Battery door for a toy car's belly, 100,000 a year. Toy safety rules say that it may open only with a tool, and that no small piece may come loose when it does.

x is forward, z up. The door lies in a recess whose seat is at z = −27.7. The recess spans x −12.75 to 20.75 and y ±24.75, with a rounded tongue, 9.1 mm wide, that runs back to x = −21.55. Its walls run out at about y = ±17, where the belly curves up; beyond that the door lies on the seat with its edges bare. Within the seat the battery bay is open over x ±11.3 and y ±23.4, and a trough for the pack's lead runs on from it to x = 19.1, over y ±22.2. At x = 20.6 the frame, 1.5 mm thick, has a window 9.6 mm wide with free room behind it to x = 23. At (−17, 0) the belly holds a steel M2.5 nut from z = −22.2 to −20.2, above a pocket 7.9 mm wide and 1.7 mm deep.

The battery pack weighs 50 g, and its underside is at z = −27.4, within x ±10.7 and y ±22.8. In a 70 g landing it presses on the door with 34 N. Nothing may hang below z = −30.

One edge can hook into the frame's window, so a single screw at the other edge is enough. The hook is 9 mm wide, 1.4 mm thick, and reaches 2 mm behind the frame. The door swings in on it.

The screw is a captive M2.5 × 8 with a waisted shank of 1.8 mm. It is driven once through a 2 mm hole; then its thread cannot fall back out. A cup raised into the belly's pocket sinks the head, so that it ends level with the door's outside at z = −29.3. The seat under the head is 1.2 mm thick.

The plate is 1.6 mm of ABS, tough enough to be opened often. A pad 0.3 mm high covers the bay and touches the pack, so the pack can gather little speed before it hits the door with its 34 N. The outline narrows by 3 degrees for the mould, and its ends are bevelled.

The part in build123d (millimetres):

```python
"""Hatch."""

import math
from functools import cache
from build123d import *

DRAFT = 1.0
RIB_DRAFT = 0.75
PLAY = 0.1
PACK_Z = -27.4
BAY = (11, 23.1)
BAY_RIM = -27.7
BAY_WALL = 1.5
HATCH, HATCH_T, HATCH_SCREW = (-12.6, 20.6, 24.6), 1.6, (-17, 0)  # x from, x to, half length
HATCH_HOOK, HOOK_Z = (4.5, 22.6, 1.4), BAY_RIM + BAY_WALL + PLAY  # half width, tip, thickness and underside of the hook opposite the screw
HATCH_TAB, CUP_D, CUP_TOP, CUP_SEAT = 4.4, 7.6, -26, -27.2  # the screw's head lies sunk in a cup
CAPTIVE_HEAD = (5, 2.1)
CAPTIVE_HOLE = 2


def rect(x0, x1, y0, y1, r=0.0):
    return [(x0, y0, r), (x1, y0, r), (x1, y1, r), (x0, y1, r)]


def mirrored(points):
    return [(p[0], -p[1], *p[2:]) for p in points]


def both_sides(half):
    """A closed outline from its half on the +y side."""
    return [*half, *(p for p in mirrored(half)[::-1] if p[1])]


def outline(points, z=0.0, grow=0.0):
    """A closed wire at height z through corners (x, y, radius), moved outward by grow."""
    spots = [Vector(p[0], p[1], z) for p in points]
    hand = math.copysign(1, sum(a.cross(b).Z for a, b in zip(spots, spots[1:] + spots[:1])))
    corners = []
    for k, spot in enumerate(spots):
        u, v = (spot - spots[k - 1]).normalized(), (spots[(k + 1) % len(spots)] - spot).normalized()
        turn = math.atan2(u.cross(v).Z, u.dot(v))
        spot += Vector(u.Y + v.Y, -u.X - v.X) * (hand * grow / (1 + u.dot(v)))
        r = points[k][2] if len(points[k]) > 2 else 0
        r = r and max(r + grow * hand * math.copysign(1, turn), 0.2)
        reach = r * math.tan(abs(turn) / 2)
        corners.append((spot - u * reach, spot + (v - u).normalized() * (r / math.cos(turn / 2) - r), spot + v * reach, r))
    edges = []
    for (a, mid, b, r), following in zip(corners, corners[1:] + corners[:1]):
        edges += ([Edge.make_three_point_arc(a, mid, b)] if r else []) + [Edge.make_line(b, following[0])]
    return Wire(edges)


def prism(points, z0, z1, draft=DRAFT, grow=0.0):
    """The outline at z0, narrowing by the draft on its way to z1."""
    return Solid.make_loft([outline(points, z0, grow), outline(points, z1, grow - abs(z1 - z0) * math.tan(math.radians(draft)))], ruled=True)


def post(x, y, d, z0, z1, draft=RIB_DRAFT):
    """A round post or hole, d across at z0, narrowing by the draft on its way to z1."""
    h, base = abs(z1 - z0), Plane((x, y, z0), z_dir=(0, 0, z1 - z0))
    return Solid.make_cone(d / 2, d / 2 - h * math.tan(math.radians(draft)), h, base) if draft else Solid.make_cylinder(d / 2, h, base)


ALONG = Plane.YZ.location  # z along +x
ENDS = [Location(), Rot(0, 0, 180)]


def hatch_outline():
    (x0, x1, y), tip = HATCH, HATCH_SCREW[0] - HATCH_TAB
    return both_sides([(x1, y, 2), (x0, y, 2), (x0, HATCH_TAB, 0.5), (tip, HATCH_TAB, 4)])


def hatch_hook():
    """It rises at the hatch's edge, and lies on the frame inside the belly."""
    (half, tip, thick), edge, under = HATCH_HOOK, HATCH[1], HOOK_Z
    profile = [(edge - thick - 0.2, BAY_RIM - 0.5), (edge - 0.1, BAY_RIM - 0.5), (edge - 0.1, under), (tip - 0.6, under), (tip, under + 0.4), (tip - 0.05, under + thick), (edge - thick, under + thick)]
    return prism(profile, -half, half, 0).moved(Plane.XZ.location)


@cache
def make_hatch():
    with BuildPart() as hatch:
        add(prism(hatch_outline(), BAY_RIM, BAY_RIM - HATCH_T, 3))
        add([prism(rect(-BAY[0], BAY[0], -BAY[1], BAY[1], 1), BAY_RIM, PACK_Z, 20), post(*HATCH_SCREW, CUP_D, BAY_RIM, CUP_TOP, 3), hatch_hook()])
        bevel = prism([(HATCH[2] - 7, BAY_RIM - HATCH_T - 0.1), (HATCH[2] + 1, BAY_RIM - HATCH_T - 0.1), (HATCH[2] + 1, BAY_RIM - 0.8)], -25, 25, 0).moved(ALONG)
        add([bevel.moved(end) for end in ENDS], mode=Mode.SUBTRACT)
        add([post(*HATCH_SCREW, CAPTIVE_HOLE, CUP_TOP, CUP_SEAT, 0), post(*HATCH_SCREW, CAPTIVE_HEAD[0] + 0.3, CUP_SEAT, BAY_RIM - HATCH_T - 1, -DRAFT)], mode=Mode.SUBTRACT)
    return hatch.part


result = make_hatch()
```
